- Closes the top and back of a steel rack power strip that holds mains parts. One per product, 4,000 a year.
- Datum: x from the centre, y back from the face, z up from the underside, in mm.
- The chassis is 444.5 wide. Its top lips lie at z 86.5 and its rear lips at y 112.5.
- M3 threads in the top lips, at (x, y): (−172, 7), (0, 7), (144.5, 7), (±215.25, 40), (±215.25, 99).
- M3 threads in the rear lips, at (x, z): (0, 7.5), (±120, 7.5), (±215.25, 24), (±215.25, 74).
- The next unit in the rack begins at z 88.9 and may slide across the top.
- An earth lead with an M4 ring comes from a floor stud at (−203, 101). The cover must stay earthed whatever its coating does.
- Room air up to 45 °C; the case has no fan.

Only 2.4 mm lies between the top lips and the next unit. Galvanised steel 1.5 mm thick brings the top to 88.0 mm and leaves 0.9 mm free, provided no screw head stands proud. All fourteen screw holes are therefore countersunk to 5.5 mm. The sink is only 0.85 mm deep, for undercut heads, since an ordinary M3 flat head is deeper than the sheet.

Top and back are one piece with a single fold, so the upper rear edge has no seam. The sheet is punched, folded and powder coated outside. The back stops 3 mm above the underside, and the top starts 1.8 mm behind the face.

Coated countersinks are no dependable earth. A 4 mm hole in the back, at x −190, z 50, takes a clinched M4 stud for the earth lead, on the bare inner side.

The part in CadQuery (millimetres):

```python
"""Cover."""

import cadquery as cq

WIDTH, DEPTH, HEIGHT = 444.5, 114, 88
SHEET, BEND_R = 1.5, 1.2  # thickness, and the fold's inner radius
BEND = SHEET + BEND_R
COVER_FRONT, COVER_HEM = 1.8, 3  # where the cover ends at the face and over the floor
SINK_D, SINK_HOLE = 5.5, 3.8
SCREW_IN = 7
LIP_X = WIDTH / 2 - SCREW_IN
TOP_SCREWS = [(x, SCREW_IN) for x in (-172, 0, 144.5)] + [(s * LIP_X, y) for s in (-1, 1) for y in (40, 99)]
BACK_SCREWS = [(x, 7.5) for x in (-120, 0, 120)] + [(s * LIP_X, z) for s in (-1, 1) for z in (24, 74)]
STUD_D = 4
COVER_STUD = (-190, 50)

top = cq.Workplane("XY", origin=(0, 0, HEIGHT))
back = cq.Workplane("ZX", origin=(0, DEPTH, 0))

cover = (
    cq.Workplane("YZ")
    .moveTo(COVER_FRONT, HEIGHT)
    .lineTo(DEPTH - BEND, HEIGHT)
    .tangentArcPoint((DEPTH, HEIGHT - BEND), relative=False)
    .lineTo(DEPTH, COVER_HEM)
    .lineTo(DEPTH - SHEET, COVER_HEM)
    .lineTo(DEPTH - SHEET, HEIGHT - BEND)
    .tangentArcPoint((DEPTH - BEND, HEIGHT - SHEET), relative=False)
    .lineTo(COVER_FRONT, HEIGHT - SHEET)
    .close()
    .extrude(WIDTH / 2, both=True)
)
cover = cover.copyWorkplane(top).pushPoints(TOP_SCREWS).cskHole(SINK_HOLE, SINK_D, 90, SHEET)
cover = (
    cover.copyWorkplane(back)
    .pushPoints([(z, x) for x, z in BACK_SCREWS])
    .cskHole(SINK_HOLE, SINK_D, 90, SHEET)
)
cover = cover.copyWorkplane(back).pushPoints([(COVER_STUD[1], COVER_STUD[0])]).hole(STUD_D, SHEET)

result = cover
```
